- A cover for the outer side of a robot's drive wheel. It hides the wheel's bolts and keeps straps, film and grit out of the hub.
- Datum: the wheel's axis and its outer face.
- The hub has a round recess, 132.6 mm across and 3 mm deep. Inside it a deeper hollow, 96 mm across, holds the bolt heads.
- Four M3 threads, 9 mm deep, lie in the recess's floor on a radius of 57 mm, equally spaced.
- Nothing may stand out past the outer face, which passes close to stand legs and people's shoes.
- It turns at up to 180 rpm, gets kicked, and comes off when the wheel is changed.
- Yearly need: 400.

Nothing may stand proud, so the disc fills the recess: 3 mm thick and 132 mm across, with 0.3 mm of play all round so that it drops in by hand. It spans a 96 mm hollow and will be kicked, so it uses the whole depth available.

Laser-cut 5052 sheet suits a flat round part. It is light and does not rust where the paint is scraped. It is tumbled, which takes the sharpness off the edge.

Four countersunk M3 screws hold it. Their sinks are 1.7 mm deep, so 1.3 mm of sheet remains under each head and the heads lie flush. The holes sit 9 mm in from the rim, over the solid ring of the hub.

A plain disc would have nothing to get it out by when the wheel is changed: it lies flush, the 0.3 mm gap is too narrow for a screwdriver, and the screw holes lead only to the hub's threads. So one M4 thread goes right through it, on the 57 mm radius midway between two screws. Once the four screws are out, an M4 screw 10 mm long, turned in there, bears on the recess's floor and pushes the disc out. The same floor closes the thread from behind, so it lets no grit into the hub.

CAD program (CadQuery, mm):

```python
"""Wheel disc. Origin on the wheel's axis, in the disc's inner face; the wheel's outer face is at z = 3."""

import cadquery as cq

CLEAR = {3: 3.4, 4: 4.5, 5: 5.5, 6: 6.6, 8: 9, 10: 11, 12: 13.5}  # ISO 273 medium
SINK = 2.24  # head of ISO 10642, times d
DISC_D, DISC_T, DISC_SCREW_R = 132, 3, 57


disc = (
    cq.Workplane("XY")
    .circle(DISC_D / 2)
    .extrude(DISC_T)
    .faces(">Z")
    .workplane(origin=(0, 0, DISC_T))
    .polarArray(DISC_SCREW_R, 45, 360, 4)
    .cskHole(CLEAR[3], SINK * 3, 90)
    .faces(">Z")
    .workplane(origin=(0, 0, DISC_T))
    .pushPoints([(DISC_SCREW_R, 0)])
    .hole(4)  # M4 thread, midway between two screws: a screw in it pushes the disc out
)

result = disc
```
